- One side of a walking robot's short front trunk. It carries a leg and pivots on the back joint. The same piece serves left and right; 10 a year.
- Datum: x aft, z up from the floor. The nose wall is at x = -201, the floor sheet at z = 62 and the lid at z = 118. The floor's bend has a 2 mm inner radius.
- Back axis: x = -116, z = 90, on a 5.99 mm shaft. The front trunk pitches 45 degrees each way. The main trunk's sides begin at x = -100.
- A gear wheel bolts on round that axis with four M3 screws on a 22 mm circle, at 45 degrees to x. Its stall torque is 8.3 N m.
- Bar ends take M3 screws at x = -193 and -139, z = 67 and 113.
- The leg's bracket takes M3 screws at x = -181.5 and -163.5, z = 95.5 and 104. Its foot pushes up with at most 29 N, 125 mm outside the plate.
- The leg's plug and grommet need 12.5 × 21 mm at x = -149.5, z = 88.

The plate has to hold a leg and also turn close to the main trunk. A flat 3 mm plate of 6061, laser cut, does both. The laser holds only about 0.1 mm, too coarse for the 5.99 mm shaft, so the pivot hole is cut to 5.8 mm and reamed to 6 H7.

Its body fills the height from floor to lid. Behind x = -132 it narrows to a 30 mm high knuckle with a round end of 15 mm radius about the back axis. The round end stays 1 mm clear of the main trunk at every angle. A full-height plate would swing its corners into the main trunk when it pitched.

The wheel's stall torque puts 8.3 / (4 × 0.011) = 189 N on each of its four screws. Their 3.4 mm holes keep 2.3 mm of metal to the knuckle's edge. Both plates have these holes, so one piece serves both sides.

Corners are rounded to 2.5 mm, which clears the bend of the floor sheet.

The part in build123d (millimetres):

```python
"""Front side plate, drawn flat: x is the brief's x, y is the brief's z, and the thickness runs along z."""

import math
from build123d import *

CLEAR = {2: 2.4, 3: 3.4}
BEARING_BORE = 6
BELLY, SIDE_H = 62, 56
BACK = BELLY + SIDE_H
HIP_X = (-172.5, -22.5, 172.5)
HIP_Z = BELLY + 31
HIP_SCREWS = [(x, z) for x in (-9, 9) for z in (HIP_Z + 2.5, HIP_Z + 11)]
SIDE_T = 3
BEND_R = 2
FRONT_X = (-201, -132)
BAR = 10
BAR_Z = (BELLY + BAR / 2, BACK - BAR / 2)
FRONT_BARS = (-193, -139)
WIDE_PORT = (12.5, 21, 3)
PORT_Z = BELLY + 26
PORT_X = [hip + aft for hip, aft in zip(HIP_X, (23, 23, -23))]
BACK_X, BACK_Z, KNUCKLE_R = -116, BELLY + SIDE_H / 2, 15
WHEEL_PCD = 22
CUT = Mode.SUBTRACT


def sin(degrees):
    return math.sin(math.radians(degrees))


def cos(degrees):
    return math.cos(math.radians(degrees))


def side_holes(bars, hips, ports):
    """Holes for the bars and the leg's bracket, and the port for the leg's plug."""
    with BuildSketch() as holes:
        with Locations(*bars, *[(hip + x, z) for hip in hips for x, z in HIP_SCREWS]):
            Circle(CLEAR[3] / 2)
        with Locations(*[(x, PORT_Z) for x in ports]):
            RectangleRounded(*WIDE_PORT)
    return holes.sketch


FRONT_BAR_ENDS = [(x, z) for x in FRONT_BARS for z in BAR_Z]
WHEEL_HOLES = [(WHEEL_PCD / 2 * cos(a), WHEEL_PCD / 2 * sin(a)) for a in range(45, 360, 90)]

with BuildPart() as plate:
    with BuildSketch() as plan:
        with Locations((FRONT_X[0], BELLY)):
            Rectangle(FRONT_X[1] - FRONT_X[0], BACK - BELLY, align=Align.MIN)
        with Locations((BACK_X, BACK_Z)):
            Rectangle(BACK_X - FRONT_X[1], 2 * KNUCKLE_R, align=(Align.MAX, Align.CENTER))
            Circle(KNUCKLE_R)
        fillet([v for v in plan.vertices() if v.X <= FRONT_X[1] + 0.01], BEND_R + 0.5)
        add(side_holes(FRONT_BAR_ENDS, HIP_X[:1], PORT_X[:1]), mode=CUT)
        with Locations((BACK_X, BACK_Z)):
            Circle(BEARING_BORE / 2, mode=CUT)
            with Locations(*WHEEL_HOLES):
                Circle(CLEAR[3] / 2, mode=CUT)
    extrude(amount=SIDE_T)

result = plate.part
```
